Main body of a motor-driven car throttle. All in mm; positions run along the shaft from the bore's axis, gears on the positive side.

- Manifold: four M6 bolts, 60 square; seal 62 to 68. Air hose: 65.
- Plate: 56.9 across. Shaft: 8.96, 34 above the manifold.
- Ball bearing 16 × 5 from 42.5, held both ways; lip seal 14 × 3 from 37; bush 9 × 6 from −42.5; cup plug 9 × 4 from −49.
- Motor: axis 56.6 beside the shaft, pilot 31, flange at 49, M4 screws 9.5 outboard, 17 up and 8 inboard, 17.5 down, body 28, reaching −15.5, its tail centred by an O-ring 29 across at −4.
- Pins: 5, offset 31 toward the motor; 4, offset 18.3 above the shaft.
- Closing-stop screw: M4 at 57.5, 19.5 below the shaft.
- Opening stop: level with the shaft, 20 to 29 away from the motor, at 60.
- Return spring: its bushing, bore 21.2, sits round the bearing's seat from 43.5.
- Cover: meets at 63, clipped; two 4 mm pegs, 15.5 toward the motor, 30.2 above and below the shaft.
- Hose holder: snaps on a lug above the motor's axis, centred at −13; lug 2.4 thick, its top 30.5 above the shaft, with a 6 mm hole 21 above the shaft.
- 1 bar on the plate; 2.7 N m on the stops; −40 to 140 °C.
- 300,000 yearly.

The plate needs a true bore that grows with it in heat, and 300,000 a year pays for a die. I choose pressure die casting in aluminium A380.

The die parts through the shaft's axis, so its two halves core the air passage from both ends. A large slide forms the gear room, motor pocket and bearing seat; a small one cores the far boss. Outer faces have 1 degree of draft, and machined faces 0.5 mm of stock.

The throat is bored to 57 mm, which leaves the plate 0.05 mm a side. The manifold face is a ring from 58 to 70 mm, wider than the seal on both edges. The bolt columns are cored to save metal.

The bearing sits on a shoulder, and six lugs staked from the wall of its seat clamp the outer ring, with no extra part. A cast rib in the gear room is the opening stop. The spigot has a 67 mm bead to hold the hose.

CAD program (build123d, mm):

```python
"""Housing. Six lugs, staked from the wall of its seat, clamp the bearing's outer ring on its shoulder.
The origin is on the bore's axis at the manifold face, z up; the shaft runs along y at z = 34, gears toward +y.
The gear frame (GEARS) starts where the shaft crosses the bore's axis: x toward the motor, y up, z along the shaft, as the brief's positions run."""

from functools import cache
from math import cos, radians, tan
from build123d import *

BORE, INLET_D, TUBE_D = 57, 62, 69
OUTLET_D, SHAFT_Z, THROAT_Z, EAR_Z, HOSE_Z, BEAD_Z, TOP_Z = 58.2, 34, 42, 37, 60, 74.5, 78
HOSE_D, BEAD_D, BEAD_R = 65, 67, 1.5  # for a 65 mm air hose
BOLT_PITCH, BOLT_HOLE, EAR_D = 60, 7, 16.5  # ISO 273 coarse holes for four M6 manifold bolts
FOOT_D, COLUMN_D, COLUMN_CORE, GATE_X = 71, 14.6, 8.2, 36  # the foot covers a manifold seal of 62 to 68 mm
WEB_HALF, WEB_T, WEB_Y, DECK_Y, DRAIN = 35, 3, -21.5, 22, (-45, -17.5)
BOSS_D, BOSS_Y, NECK_D = 20, -49.5, 30
RIB_Z, LUG_Z, LUG_T, LUG_R, BLEND = 50.5, 64.5, 2.4, 1, 1.5
DRAFT, CORE_DRAFT, STOCK = 1, 2, 0.5
PARTING = Plane.XY.offset(SHAFT_Z)
GEARS = Plane((0, 0, SHAFT_Z), x_dir=(-1, 0, 0), z_dir=(0, 1, 0)).location
CASE = (29.5, 25.5, 75)
FLANGE = (32, 29.5, 79)
CORNER_Y, WALL = 14, 2.5
BACK = 41
LEDGE = 56.5
SEAM = 63
FLOOR = BACK + WALL
DOWEL_D = 4
DOWELS = [(15.5, 30.2), (15.5, -30.2)]
PINION, WHEEL, SMALL, SECTOR = (0.8, 12, 0.3), (0.8, 52, -0.3), (1, 12, 0.3), (1, 50, -0.3)
PIN_X = SMALL[0] * (SMALL[1] + SECTOR[1]) / 2
MOTOR_X = PIN_X + PINION[0] * (PINION[1] + WHEEL[1]) / 2
ARM_Z = 59.3
SECTOR_TOP = 61.3
PIN_D = 5
PIN_Z = 44.3
PIN_BOSS = 53
PIN_FIT = 0.03
BEARING_FIT = 0.015
POCKET_D, POCKET_Y = 36, -10
MOTOR_Z = 49
TAP_Z = 41.3
PILOT_D = 31
PILOT_H = 3
MOTOR_SCREWS = [(MOTOR_X + 9.5, 17), (MOTOR_X - 8, -17.5)]
SHAFT_HOLE = 9.1
SEAT_Z = 33.5
BUSH_D = 9
LIP_D, LIP_Z, LEAD_IN = 14, 37, 0.3  # seat of the lip seal, and the 30 degree mouths of both seats
BEARING_OD = 16
BEARING_Z = 42.5
BEARING_TOP = 47.5
COLLAR_D = 10
GUIDE_D = 21
GUIDE_TOP = 50
DEFAULT_D, DEFAULT_Y, DEFAULT_Z = 4, 18.3, 36.8
STOP_X = -26.5
STOP_Y = -19.5
STOP_Z = 57.5
CLIP_W = 15.5
PAD_Y = 32.5
CLIP_X = (0, 27)
HOLDER_Y = -13
HOLDER_L = 14
EYE_D = 6
EYE_Z = 55
CUT = Mode.SUBTRACT


def slope(angle):
    return tan(radians(angle))


def figure(*points):
    """A polygon; a third number is that corner's radius."""
    with BuildSketch() as shape:
        with BuildLine():
            Polyline(*[p[:2] for p in points], close=True)
        make_face()
        for x, y, radius in [p for p in points if len(p) > 2]:
            fillet(shape.vertices().sort_by_distance((x, y, 0))[0], radius)
    return shape.sketch


def turned(*points):
    """A solid of revolution about z through (radius, z) points."""
    with BuildPart() as part:
        with BuildSketch(Plane.YZ.rotated((0, 0, 180))):
            add(figure(*points))
        revolve(axis=Axis.Z)
    return part.part


def cone(d, start, end, taper=0):
    """A boss or a hole along z, d across at its start."""
    return turned((0, start), (d / 2, start), (d / 2 - abs(end - start) * slope(taper), end), (0, end))


def blind(d, drill, top, bottom, below):
    """A reamed or tapped hole; its drill goes on by below, and ends in a 140 degree point."""
    low = bottom - below
    return turned((0, top), (d / 2, top), (d / 2, bottom), (drill / 2, bottom), (drill / 2, low), (0, low - drill / 2 * slope(20)))


def prism(shape, start, end, taper=0):
    """A sketch drawn out along z from start to end, narrowing by the taper."""
    with BuildPart() as part:
        with BuildSketch(Plane.XY.offset(start)):
            add(shape)
        extrude(amount=abs(end - start), dir=(0, 0, end - start))
        if taper:
            draft(part.faces() - part.faces().filter_by(Axis.Z), Plane((0, 0, start), z_dir=(0, 0, end - start)), taper)
    return part.part


def pad(x, y, width, depth, start, end, taper=DRAFT, radius=0):
    """A drafted block along z, its corners and its free end rounded."""
    with BuildPart() as part:
        with BuildSketch(Plane((x, y, start))):
            Rectangle(width, depth)
        extrude(amount=end - start, taper=taper)
        if radius:
            fillet(part.edges().filter_by(lambda e: abs(e.center().Z - start) > 0.1), radius)
    return part.part


def outline(size, grow=0):
    """The gear case seen from the cover: a round end about the shaft, a square one about the motor."""
    radius, half, end = (s + grow for s in size)
    x, r = end - half * slope(DRAFT), half - CORNER_Y
    with BuildSketch() as shape:
        add(figure((0, -half), (x, -half, r), (end, 0), (x, half, r), (0, half)))
        Circle(radius)
        if radius > half:
            fillet(shape.vertices().filter_by(lambda v: v.X < radius and abs(abs(v.Y) - half) < 0.01), 10 - grow)
    return shape.sketch


def leaning(shape, start, end, radius):
    """A prism whose back leans away from the die's parting, with a rounded edge."""
    with BuildPart() as part:
        add(prism(shape, start - 1, end))
        split(bisect_by=Plane((0, 0, start)).rotated((DRAFT, 0, 0)))
        fillet(part.faces().sort_by(Axis.Z)[0].edges(), radius)
    return part.part


def pocket():
    """The outside of the motor pocket."""
    r = POCKET_D / 2
    return GEARS * Pos(MOTOR_X, 0) * turned((0, WEB_Y + 1), (1.2, WEB_Y + 1), (r, POCKET_Y, 4), (r, MOTOR_Z), (0, MOTOR_Z))


def trunk(tube):
    """Tube, shaft bosses, motor pocket and gear case above the parting; mirrored, with a wider tube, they are the lower half."""
    r, middle = POCKET_D / 2, sum(CLIP_X) / 2
    with BuildSketch() as flange:
        add(outline(FLANGE))
        with Locations((middle, 0)):
            RectangleRounded(CLIP_X[1] + CLIP_W + 4.5, 2 * PAD_Y, 1.2)
    with BuildPart() as part:
        add(GEARS * leaning(outline(CASE), BACK, SEAM, 3))
        for feature in (GEARS * cone(NECK_D, BORE / 2 - 8, FLOOR), cone(tube + 40 * slope(DRAFT), SHAFT_Z - 20, TOP_Z + STOCK, DRAFT),
                        GEARS * cone(BOSS_D, BOSS_Y, -BORE / 2)):
            add(feature)
            fillet(part.edges(Select.NEW), BLEND)
        add(pocket())
        with Locations(GEARS):
            add(Pos(MOTOR_X - 1.5, 0) * turned((0, BACK - 3), (r - 1.8, BACK - 3), (r + 1.2, BACK + 1.5), (0, BACK + 1.5)))
            add(pad(0, CASE[0] + 0.3, 20, 2, LEDGE - 2.5, SEAM, 0), mode=CUT)  # flat under a clip
            add(leaning(flange.sketch, LEDGE, SEAM + STOCK, 1))
            ribs = (-CLIP_W / 2 - 1.1, 1.6), (middle, CLIP_X[1] - CLIP_W - 0.6), (CLIP_X[1] + CLIP_W / 2 + 1.1, 1.6)
            add([pad(x, PAD_Y - 3.5, width, 9, SEAM + STOCK, LEDGE - 0.3, radius=0.5) for x, width in ribs])  # beside the clips
        add(pad(-CASE[2], LEDGE - 3.5, 4.6, 3.6, SHAFT_Z - 1, SHAFT_Z + CLIP_W / 2, radius=1.5))  # step behind the end clip
        split(bisect_by=PARTING)
    return part.part


def motor_side():
    """What stands on the motor pocket: rib, screw boss, deck and the holder's lug."""
    low = SHAFT_Z - 6
    with BuildPart() as lug:
        with BuildSketch(Plane((-MOTOR_X, WEB_Y + 13, low))):
            SlotOverall(26, LUG_T + 2 * (LUG_Z - low) * slope(DRAFT), rotation=90)
        with BuildSketch(Plane((-MOTOR_X, HOLDER_Y + 0.5, LUG_Z))):
            SlotOverall(HOLDER_L + 3, LUG_T, rotation=90)
        loft()
        fillet(lug.edges().group_by(Axis.Z)[-1], LUG_R)
    with BuildPart() as part:
        add(pocket())
        for feature in (pad(-44, 0, 26, 3.4, low, RIB_Z, radius=1), pad(-MOTOR_SCREWS[0][0], BACK + 0.5, 10, 10, low, SHAFT_Z + 22.3, radius=2),
                        pad(-35, DECK_Y + 11, 26, 22, low, EAR_Z, radius=1.8)):
            add(feature)
            fillet(part.edges(Select.NEW).filter_by(lambda e: e.center().Z > low + 1), BLEND)
        add(lug.part)
        split(bisect_by=PARTING)
    return part.part


def gear_room():
    """What the large slide cores out: gear room, motor pocket and bearing seat, in the gear frame."""
    with BuildPart() as room:
        add(prism(outline(CASE, -2.2), SEAM + STOCK, FLOOR, CORE_DRAFT))
        fillet(room.edges().group_by(Axis.Z)[0], 1.2)
        add(Pos(PIN_X, 0) * cone(11, FLOOR, PIN_BOSS, CORE_DRAFT), mode=CUT)
        fillet(room.edges(Select.LAST).group_by(Axis.Z)[0], 0.8)
        with Locations(*MOTOR_SCREWS):
            add(cone(15, FLOOR, MOTOR_Z, CORE_DRAFT), mode=CUT)
        with Locations((MOTOR_X, 0)):
            add(cone(PILOT_D + 6, FLOOR, MOTOR_Z, CORE_DRAFT), mode=CUT)
        add(pad(-24.5, -1.5, 9, 3 + 2 * (ARM_Z - FLOOR) * slope(CORE_DRAFT), FLOOR, SECTOR_TOP, CORE_DRAFT), mode=CUT)  # open stop
        add(cone(GUIDE_D, FLOOR, GUIDE_TOP, CORE_DRAFT), mode=CUT)
        add(turned((GUIDE_D / 2, FLOOR), (NECK_D / 2 - 1.8, FLOOR), (NECK_D / 2 - 2.1, TUBE_D / 2 - 0.7, 0.8), (GUIDE_D / 2 + 0.3, TUBE_D / 2 - 0.7, 0.8)))
        add(Pos(MOTOR_X, 0) * turned((0, MOTOR_Z), (PILOT_D / 2 - 0.25, MOTOR_Z), (14.3, -8, 1), (4.65, -13), (4.5, -16, 1), (0, -16)))
        add([Pos(0, DEFAULT_Y) * cone(DEFAULT_D - 0.7, FLOOR, DEFAULT_Z, CORE_DRAFT), Pos(PIN_X, 0) * cone(PIN_D - 0.7, PIN_BOSS, PIN_Z, CORE_DRAFT),
             *[Pos(at) * cone(2.9, MOTOR_Z, TAP_Z, 1.5) for at in MOTOR_SCREWS]])
        add([cone(BEARING_OD - STOCK, GUIDE_TOP, BEARING_Z + STOCK, 1.5), cone(LIP_D - STOCK, BEARING_TOP, LIP_Z + STOCK, 1.5),
             cone(COLLAR_D + 1.5, BEARING_Z, SEAT_Z, 1.5), cone(SHAFT_HOLE - STOCK, BEARING_Z - 4, BORE / 2 + 1, 1.5)])
    return room.part


def far_room():
    """What the small slide cores out of the far boss, with a lead-in for bush and plug, in the gear frame."""
    return cone(BUSH_D - STOCK, BOSS_Y, -BORE / 2 - 1, 1.5) + cone(BUSH_D + 0.8, BOSS_Y, BOSS_Y + 1.5, 30)


@cache
def casting():
    """The housing as it leaves the die, which parts through the shaft's axis."""
    ears, half, r = GridLocations(BOLT_PITCH, BOLT_PITCH, 2, 2), BOLT_PITCH / 2, BORE / 2
    side, diagonal = CASE[0] - 0.7, half / cos(radians(45))
    with BuildSketch() as foot:  # tube and bolt columns, which end in the manifold face
        Circle(FOOT_D / 2)
        for angle in (45, -45):
            SlotCenterToCenter(2 * diagonal, COLUMN_D, rotation=angle)
        fillet(foot.vertices().filter_by(lambda v: Vector(v).length < FOOT_D / 2 + 0.1 and min(abs(v.X), abs(v.Y)) > 1), 1)
    with BuildSketch() as hollow:  # cores a column out, up to the tube's wall
        with Locations((diagonal, 0)):
            Circle(COLUMN_CORE / 2)
        add(figure((diagonal, -COLUMN_CORE / 2), (diagonal, COLUMN_CORE / 2), (FOOT_D / 2 - 0.6, COLUMN_CORE / 2, 1.5), (FOOT_D / 2 - 0.6, -COLUMN_CORE / 2, 1.5)))
    with BuildSketch() as top:  # the ears, and the deck that joins two of them to the gear case
        add(figure((-half, DECK_Y + 2), (half - 4, DECK_Y + 2), (side, half), (side, FLOOR), (-half, FLOOR)))
        with ears:
            Circle(EAR_D / 2)
        fillet(top.vertices().sort_by_distance((side, BACK - 2, 0))[0], 1.5)
    with BuildSketch() as web:
        add([top.sketch, figure((-MOTOR_X, WEB_Y), (-WEB_HALF, WEB_Y), (-WEB_HALF, -WEB_HALF), (GATE_X, -WEB_HALF), (GATE_X, half), (0, FLOOR), (-MOTOR_X, FLOOR))])
        fillet(web.vertices().filter_by(lambda v: abs(v.Y + WEB_HALF) < 0.01 or abs(v.X - GATE_X) < 0.01), 5)
        fillet(web.vertices().filter_by(lambda v: abs(v.X + WEB_HALF) < 0.01), 0.8)
    with BuildPart() as deck:
        add([prism(face, SHAFT_Z, EAR_Z, DRAFT) for face in top.faces()])
        fillet(deck.edges().group_by(Axis.Z)[-1], BLEND)
    with BuildPart() as body:
        add([trunk(TUBE_D), trunk(FOOT_D).mirror(PARTING)])
        split(bisect_by=Plane.XY.offset(-STOCK))
        add([prism(foot.sketch, SHAFT_Z, -STOCK, DRAFT), prism(web.sketch, SHAFT_Z, SHAFT_Z - WEB_T, DRAFT), motor_side()])
        add([deck.part, pad(0, BACK - 4.5, 11.5, 13, SHAFT_Z, SHAFT_Z + DEFAULT_Y + 4.5, radius=2.5),  # boss of the default pin
             pad(-MOTOR_SCREWS[1][0], BACK + 0.5, 10, 10, SHAFT_Z - 1, SHAFT_Z - 22.3, radius=2),  # of the lower motor screw
             pad(-STOP_X - 3.7, STOP_Z + 0.5, 8, 9.5, SHAFT_Z - 1, SHAFT_Z + STOP_Y - 4.6, radius=1.5)])  # of the stop screw
        bore = turned((0, -STOCK), (OUTLET_D / 2, -STOCK), (r + 0.2, 20), (r - 0.4, 21), (r - 0.75, SHAFT_Z), (r - 0.5, THROAT_Z - 0.7), (r + 0.4, THROAT_Z),
                      (INLET_D / 2, TOP_Z + STOCK), (0, TOP_Z + STOCK))
        hole = turned((0, -STOCK), (3.3, -STOCK), (2.7, SHAFT_Z), (2.8, EAR_Z - 0.3), (6.4, EAR_Z - 0.3), (6.5, EAR_Z), (0, EAR_Z))  # with a seat for the bolt's washer
        add([bore, GEARS * gear_room(), GEARS * far_room(), *[place * hole for place in ears],
             *[place * prism(hollow.sketch, -STOCK, SHAFT_Z - 5, DRAFT) for place in PolarLocations(0, 4, 45)],
             Pos(DRAIN) * cone(3.5, SHAFT_Z, SHAFT_Z - WEB_T, CORE_DRAFT)], mode=CUT)
    return body.part


@cache
def open_housing():
    """The machined housing, before its bearing is staked in."""
    with BuildPart() as seats:  # in the gear frame
        add([cone(SHAFT_HOLE, -SEAT_Z, SEAT_Z), cone(BUSH_D, BOSS_Y, 0)])
        for d, floor, mouth in ((LIP_D, LIP_Z, BEARING_Z), (BEARING_OD - BEARING_FIT, BEARING_Z, GUIDE_TOP)):
            add([cone(d, floor, mouth), cone(d + 2 * LEAD_IN, mouth, mouth - 1, 30)])
        add(Pos(MOTOR_X, 0) * cone(PILOT_D, MOTOR_Z - PILOT_H - 0.5, MOTOR_Z))
        add(Pos(PIN_X, 0) * blind(PIN_D - PIN_FIT, 4.8, PIN_BOSS, PIN_Z, 0.6))
        add(Pos(0, DEFAULT_Y) * blind(DEFAULT_D - PIN_FIT, 3.8, FLOOR, DEFAULT_Z, 0.6))
        with Locations(*MOTOR_SCREWS):
            add(blind(4, 3.3, MOTOR_Z, TAP_Z, 1.2))
        with Locations(*DOWELS):
            add(cone(DOWEL_D - PIN_FIT, SEAM, LEDGE - 1))
        add(Pos(STOP_X, STOP_Y, STOP_Z) * Rot(Y=90) * cone(4, -1, 11))
    with BuildPart() as housing:
        add(casting())
        split(bisect_by=Plane.XY)
        split(bisect_by=Plane(GEARS).offset(SEAM), keep=Keep.BOTTOM)
        spigot = turned((0, TOP_Z), (BEAD_D / 2, TOP_Z, BEAD_R), (BEAD_D / 2, BEAD_Z), (HOSE_D / 2, BEAD_Z), (HOSE_D / 2, HOSE_Z),
                        (TUBE_D / 2, HOSE_Z), (TUBE_D / 2, TOP_Z + 1), (0, TOP_Z + 1))
        add([cone(BORE, 0, THROAT_Z), spigot, *[place * cone(BOLT_HOLE, 0, EAR_Z) for place in GridLocations(BOLT_PITCH, BOLT_PITCH, 2, 2)]], mode=CUT)
        add([GEARS * seats.part, Location((-MOTOR_X, HOLDER_Y, EYE_Z), (0, 90, 0)) * cone(EYE_D, -LUG_T, LUG_T)], mode=CUT)
    return housing.part


r, places = BEARING_OD / 2, PolarLocations(0, 6)
with BuildPart() as housing:
    add(open_housing())
    add([GEARS * place * pad(r, 0, 0.9, 2.5, BEARING_TOP + 0.8, GUIDE_TOP, 0) for place in places], mode=CUT)
    add([GEARS * place * pad(r, 0, 1.6, 2.5, BEARING_TOP, BEARING_TOP + 0.8, 0) for place in places])

result = housing.part
```
